- Front wall of a 19-inch battery module; carries sockets, controls and handles. Indoors; 4,000 a year.
- Datum: x from mid-width, z from the underside, y back from the face; points are (x, z).
- Tray mouth: 435 mm wide, floor at z 1.5. The lid rests on the panel at z 161.8.
- M4 joints at y 14.5: walls z 20/61/102/143, floor x 0/±170.
- Socket spigots, 20.4 across: x −156/−116/−66/−26, z 37; M4 on 21×26 round each.
- Handles, M5: x ±200.5, z 23/140; 450 N pull on either, 200 N sideways; plugs push 100 N.
- Jacks 16.8×21.4: x 60.5/87.5/122, z 35. Contact header 16.6×7.25: (156, 29).
- At z 118.5: switch 12.6 square, x 91; 3 mm lamps, x 107.5/113.5/119.5/125.5/135.5/141.5; rocker 9×16, x 160.
- Reset pin (141, 101.5). Service header 20.3×8.9 (131, 79); cover screws M4, 52 apart. Earth M5 (179.5, 17.5).
- Board supports behind: x 77/149, z 99/131; x 46/105/169, z 21/60.

This wall has to hold some twenty items in place and pass a 450 N handle pull into the tray. I make it from 2 mm DC01 sheet, laser-cut and folded: 4,000 a year would hardly repay a press tool this large, and the laser cuts every window in one set-up.

- **Shallow pan.** Four flanges, 24 mm deep, stiffen the face. The side and lower ones take pressed-in M4 nuts in 5.4 mm holes; the upper one carries the lid.
- **Width 434.2 mm.** That leaves 0.4 mm a side in the tray for powder and bending scatter.
- **Handle holes, 5.5 mm.** They lie 14.6 mm from the side flange, so the pull has a short way through the flat sheet.
- **Windows.** Jacks, header, switch, lamps and spigots have 0.3 mm all round. The rocker gets 9.3 × 16.3 mm. The service window is 36 × 20 mm and leaves at least 5.5 mm round its header.
- **Corners.** The 4 mm reliefs cut through the whole bend, whose outer radius is 3.5 mm, so the folds end freely.

CAD program (CadQuery, mm):

```python
"""Front panel."""

import cadquery as cq

WIDTH = 438
HEIGHT = 163
TRAY_T, LID_T, PANEL_T = 1.5, 1.2, 2  # sheet thicknesses
BEND_R = 1.5
CORNER_GAP = 0.3
INNER_W = WIDTH - 2 * TRAY_T
WALL_PLAY = 0.4  # between the tray's walls and the flanges of lid, panel and bulkhead, for the powder and the scatter of their bends
NESTED_W = INNER_W - 2 * WALL_PLAY
PANEL_FLANGE = 24
PANEL_H = HEIGHT - TRAY_T - LID_T
PANEL_RELIEF = 4  # its corners and its notch are cut through the whole bend
NOTCH_Z, NOTCH_H = 68, 8  # a notch in the panel's right edge
CLEARANCE = {4: 4.5, 5: 5.5, 6: 6.6, 8: 9}
CLINCH = {4: (5.4, 7.9, 2), 5: (6.4, 8.7, 2), 6: (8.7, 11, 4)}  # shank, body, height
FRONT_SCREW_Y = 14.5
EAR_SCREW_ZS = [HEIGHT / 2 + 41 * (k - 1.5) for k in range(4)]
CROSS_SCREW_XS = (-170, 0, 170)  # in the floor and along the rear
HANDLE_X = 200.5
HANDLE_SPAN = 117
SOCKET_Z, SOCKET_PITCH = 37, 40
PLUS_X, MINUS_X = -136, -46  # middles of the red and the black pair
SOCKET_XS = [x + s * SOCKET_PITCH / 2 for x in (PLUS_X, MINUS_X) for s in (-1, 1)]
FLANGE_SCREWS = (21, 26)
SOCKET_HOLE = 21
CONTROL_Z = 118.5
DIP_X = 91
DIP_SIZE = 12.6
LEVEL_LED_XS = [107.5 + 6 * k for k in range(4)]
ALARM_LED_X, RUN_LED_X = 135.5, 141.5
LED_D = 3
ROCKER_X = 160
ROCKER_BODY = (9, 16, 12)
RESET_AT, RESET_HOLE = (141, 101.5), 2
COVER_AT = (131, 79)
COVER_SCREWS = 52
SERVICE_WINDOW = (36, 20)
JACK_XS, JACK_Z, JACK = (60.5, 87.5, 122), 35, (16.8, 21.4, 16.5)
CONTACT_AT = (156, 29)
CONTACT = (16.6, 7.25, 9.2)
EARTH_AT = (179.5, 17.5)
WINDOW_PLAY = 0.3
SIDES = (-1, 1)


def corners(middle, span):
    return [(middle[0] + a * span[0] / 2, middle[1] + b * span[1] / 2) for a in SIDES for b in SIDES]


FLANGE_SCREW_SPOTS = [spot for x in SOCKET_XS for spot in corners((x, SOCKET_Z), FLANGE_SCREWS)]
HANDLE_SPOTS = corners((0, HEIGHT / 2), (2 * HANDLE_X, HANDLE_SPAN))
COVER_SPOTS = [(COVER_AT[0] + s * COVER_SCREWS / 2, COVER_AT[1]) for s in SIDES]


def long_edges(body, y):
    """The edges of a pan that lie at this level, without those of its corner reliefs."""
    return body.edges().filter(lambda edge: abs(edge.Center().y - y) < 0.01 and edge.Length() > HEIGHT / 2)


middle = TRAY_T + PANEL_H / 2
play = 2 * WINDOW_PLAY
panel_corners = corners((0, middle), (NESTED_W, PANEL_H))

panel = cq.Workplane("XY", origin=(0, 0, middle)).box(
    NESTED_W, PANEL_FLANGE, PANEL_H, centered=(True, False, True)
)
panel = panel.cut(
    cq.Workplane("XY", origin=(0, PANEL_T, middle)).box(
        NESTED_W - 2 * PANEL_T, PANEL_FLANGE, PANEL_H - 2 * PANEL_T, centered=(True, False, True)
    )
)
panel = (
    panel.copyWorkplane(cq.Workplane("XZ"))
    .pushPoints(panel_corners)
    .rect(2 * (PANEL_T + CORNER_GAP), 2 * (PANEL_T + CORNER_GAP))
    .cutBlind(-PANEL_FLANGE)
    .pushPoints(panel_corners)
    .rect(2 * PANEL_RELIEF, 2 * PANEL_RELIEF)
    .cutBlind(-PANEL_RELIEF)
)
panel = long_edges(panel, PANEL_T).fillet(BEND_R)
panel = long_edges(panel, 0).fillet(BEND_R + PANEL_T)

panel = (
    panel.copyWorkplane(cq.Workplane("XZ"))
    .pushPoints([(NESTED_W / 2, NOTCH_Z)])
    .rect(2 * PANEL_RELIEF, NOTCH_H)
    .cutBlind(-PANEL_RELIEF)
    .pushPoints([(x, SOCKET_Z) for x in SOCKET_XS])
    .circle(SOCKET_HOLE / 2)
    .cutBlind(-PANEL_T)
    .pushPoints(FLANGE_SCREW_SPOTS + COVER_SPOTS)
    .circle(CLINCH[4][0] / 2)
    .cutBlind(-PANEL_T)
    .pushPoints(HANDLE_SPOTS)
    .circle(CLEARANCE[5] / 2)
    .cutBlind(-PANEL_T)
    .pushPoints([EARTH_AT])
    .circle(CLINCH[5][0] / 2)
    .cutBlind(-PANEL_T)
    .pushPoints([(DIP_X, CONTROL_Z)])
    .rect(DIP_SIZE + play, DIP_SIZE + play)
    .cutBlind(-PANEL_T)
    .pushPoints([(x, CONTROL_Z) for x in (*LEVEL_LED_XS, ALARM_LED_X, RUN_LED_X)])
    .circle((LED_D + play) / 2)
    .cutBlind(-PANEL_T)
    .pushPoints([(ROCKER_X, CONTROL_Z)])
    .rect(ROCKER_BODY[0] + WINDOW_PLAY, ROCKER_BODY[1] + WINDOW_PLAY)
    .cutBlind(-PANEL_T)
    .pushPoints([RESET_AT])
    .circle(RESET_HOLE / 2)
    .cutBlind(-PANEL_T)
    .pushPoints([COVER_AT])
    .rect(*SERVICE_WINDOW)
    .cutBlind(-PANEL_T)
    .pushPoints([(x, JACK_Z) for x in JACK_XS])
    .rect(JACK[0] + play, JACK[1] + play)
    .cutBlind(-PANEL_T)
    .pushPoints([CONTACT_AT])
    .rect(CONTACT[0] + play, CONTACT[1] + play)
    .cutBlind(-PANEL_T)
)

# clinch nuts in the side flanges and in the bottom flange
panel = (
    panel.copyWorkplane(cq.Workplane("YZ"))
    .pushPoints([(FRONT_SCREW_Y, z) for z in EAR_SCREW_ZS])
    .circle(CLINCH[4][0] / 2)
    .cutBlind(WIDTH / 2, both=True)
)
panel = (
    panel.copyWorkplane(cq.Workplane("XY"))
    .pushPoints([(x, FRONT_SCREW_Y) for x in CROSS_SCREW_XS])
    .circle(CLINCH[4][0] / 2)
    .cutBlind(TRAY_T + PANEL_T)
)

result = panel
```
